The belt guard of a balancing machine has a box-shaped lower cover and a narrower round-topped hood above it. This part closes the step between them and carries the hood.

Sizes are from the headstock's wall and from the guard's middle plane:

- Lower cover: 1.5 mm steel sheet, 357 mm wide inside and 156.5 mm deep, with inside bends of 1.5 mm radius. The part lies flush with its top edge.
- Hood: 1.5 mm steel sheet, 340 mm wide outside, reaching 150 mm from the wall. It stands on the part and weighs about 2 kg (0.16 m² of sheet).
- Belts and pulley run up through the part. At this level they reach 115 mm to each side and 110 mm from the wall.
- No gap may be left round the hood through which a finger could reach the belts.
- Workshop air with metal dust. 30 guards a year, one piece in each.

The step to be closed is narrow: 8.5 mm at each side of the hood and 6.5 mm in front. The belts need the middle open, so the part is a flat U with its open side against the headstock.

Its outside follows the lower cover's inside, 357 x 156.5 mm, and its two front corners are rounded by 1.5 mm to sit in the cover's bends. The opening is 310 mm wide and 135 mm deep. The sheet therefore runs 15 mm in under the hood's outline on three sides, which gives the hood a flat seat for welding and leaves no gap.

The opening clears the moving parts by 40 mm at each side and 25 mm in front.

It is laser cut from 1.5 mm DC01, the thickness of both neighbours, so that the thin welds heat both sides alike. It needs no bends. The guard is painted once it is welded together.

The part in OpenSCAD (millimetres):

```openscad
// Cover ledge.

$fn = 96;

THIN = 1.5;  // sheet of the covers
COVER_W = 360;
COVER_D = 158;
HOOD_R = 170;
HOOD_D = 150;
eps = 0.01;

module cover_end() {
    edge = COVER_W / 2 - THIN;
    deep = THIN - COVER_D;
    hull() {
        for (y = [THIN - edge, edge - THIN])
            translate([deep + THIN, y]) circle(r = THIN);
        translate([-THIN, -edge]) square([THIN, 2 * edge]);
    }
}

module ledge() {
    width = 2 * HOOD_R - 30;
    linear_extrude(height = THIN)
        difference() {
            cover_end();
            translate([15 - HOOD_D, -width / 2])
                square([HOOD_D - 15 + eps, width]);
        }
}

ledge();
```
